- The flat lower level of a 98 g racing quadcopter. It carries the two front motors, the video transmitter and the battery.
- Datum: x right, y forward, origin midway between the side posts.
- Three posts stand on top at (±23, 0) and (0, -23.8), each on an M2 screw.
- Front motors at (±45.4, 31.9): four M2 on a 9 mm circle, the first 85° from the x axis on the right, mirrored on the left. The shaft ends 0.4 mm below the motor's face.
- Transmitter: four M2 on a 20 mm square about the origin.
- The flight controller hangs above it, on a 25.5 mm square turned 45°. A spare M2 hole lies under its rear screw, at (0, -18).
- An 8 x 1.2 mm battery strap passes through at x ±18.6, y 0.
- The upper frame's feet press on top at x ±10.2 to 12.8, y 25 to 28.
- A 10.2 x 5.2 mm battery plug must pass through, ahead of the right-hand post.
- Crash: 60 N upward at a motor. Three antennas are close by.
- 300 a year.

The plate has to take a 60 N knock at a motor without shading the antennas. That rules out carbon, which conducts, so I use glass-epoxy, drilled and routed by a board shop with no tooling.

Each arm is two bars round an open window. The front bar runs under the upper frame's foot, the rear one to the side post. The window saves mass and lets the battery plug through.

The bars are 4.5 to 4.9 mm wide and 2 mm thick. The pad ties their ends together, so they share the 60 N by stiffness. The front bar bends over 33 mm from motor to foot, the rear one over 39 mm from motor to post, which makes the front one 1.7 times as stiff: it takes 38 N, the rear one 22. The front bar sees 38 x 33 / 3.25 = 386 MPa, the rear one 22 x 39 / 3 = 286. FR4 takes about 450. In 1.6 mm sheet the front bar would pass 600.

The motor pads are 11.2 mm wide, with a 4.3 mm hole to clear the shaft's end. M2 holes are 2.2 mm. The strap slots are 10.4 x 2 mm, which gives the 8 x 1.2 strap room to thread.

CAD program (CadQuery, mm):

```python
"""Lower plate. Glass-epoxy, 450 MPa in bending: a front arm bears 70 N at its motor."""

import math
import cadquery as cq

PLATE_T = 2
POSTS = [(23, 0), (-23, 0), (0, -23.8)]
FRONT_X, FRONT_Y, ARM_ANGLE = 45.4, 31.9, 39.6
M2_CLEAR = 2.2
MOTOR_PCD, SHAFT_HOLE = 9, 4.3  # micro motor mount: 4 x M2 on a 9 mm circle
PAD_W = 11.2
PAD_R = 2.2
WHOOP_SQUARE = 25.5  # whoop board mount: 4 x M2 on a 25.5 mm square
VTX_SQUARE = 20  # 4 x M2 on a 20 mm square
PLATE_NOSE = [(0, 24.6, 20), (38.2, 33.9, 4)]
PLATE_FLANK = [(25.4, 7.9, 7), (25.4, -1.6, 2.5), (7.2, -19.8, 10), (2.7, -26.9, 1.5), (0, -26.9)]
ARM_WINDOW = [(8.5, 21.6, 1.2), (37.8, 29.1, 1.2), (40, 25.9, 1.2), (18.3, 7.9, 2), (8.5, 17, 2)]
STRAP_SLOT_X, STRAP_SLOT = 18.6, (10.4, 2)


def polar(radius, angle, x=0, y=0):
    return x + radius * math.cos(math.radians(angle)), y + radius * math.sin(math.radians(angle))


def outline(points):
    """A closed wire through points, with the corners rounded that have a radius."""
    corners = [cq.Vector(*p[:2]) for p in points]
    path = cq.Workplane("XY")
    for k, corner in enumerate(corners):
        back = (corners[k - 1] - corner).normalized()
        on = (corners[(k + 1) % len(corners)] - corner).normalized()
        radius, half = points[k][2] if len(points[k]) > 2 else 0, back.getAngle(on) / 2
        reach = radius / math.tan(half)
        start = corner + back * reach
        path = path.lineTo(start.x, start.y) if k else path.moveTo(start.x, start.y)
        if radius:
            middle = corner + (back + on).normalized() * (radius / math.sin(half) - radius)
            path = path.threePointArc(middle, corner + on * reach)
    return path.close()


def whole(half):
    """A symmetric outline from its right half."""
    return [*half, *[(-p[0], *p[1:]) for p in reversed(half) if p[0]]]


FC_HOLES = [polar(WHOOP_SQUARE / math.sqrt(2), 90 * k) for k in range(4)]
VTX_HOLES = [polar(VTX_SQUARE / math.sqrt(2), 45 + 90 * k) for k in range(4)]
FRONT_HOLES = [polar(MOTOR_PCD / 2, ARM_ANGLE + 45 + 90 * k, FRONT_X, FRONT_Y) for k in range(4)]
PAD_CORNERS = [(*polar(PAD_W / math.sqrt(2), ARM_ANGLE + turn, FRONT_X, FRONT_Y), PAD_R) for turn in (45, -45)]
PLATE = whole([*PLATE_NOSE, *PAD_CORNERS, *PLATE_FLANK])


def plate_holes():
    """Posts, video transmitter, motors, and the spare hole under the flight controller's rear screw."""
    return [*POSTS, *VTX_HOLES, FC_HOLES[3], *[(side * x, y) for side in (1, -1) for x, y in FRONT_HOLES]]


plate = outline(PLATE).extrude(PLATE_T)
for side in (1, -1):
    plate = plate.cut(outline([(side * x, y, r) for x, y, r in ARM_WINDOW]).extrude(PLATE_T))

result = (
    plate
    .pushPoints([(STRAP_SLOT_X, 0), (-STRAP_SLOT_X, 0)])
    .slot2D(*STRAP_SLOT, angle=90)
    .cutBlind(PLATE_T)
    .pushPoints([(FRONT_X, FRONT_Y), (-FRONT_X, FRONT_Y)])
    .circle(SHAFT_HOLE / 2)
    .cutBlind(PLATE_T)
    .pushPoints(plate_holes())
    .circle(M2_CLEAR / 2)
    .cutBlind(PLATE_T)
)
```
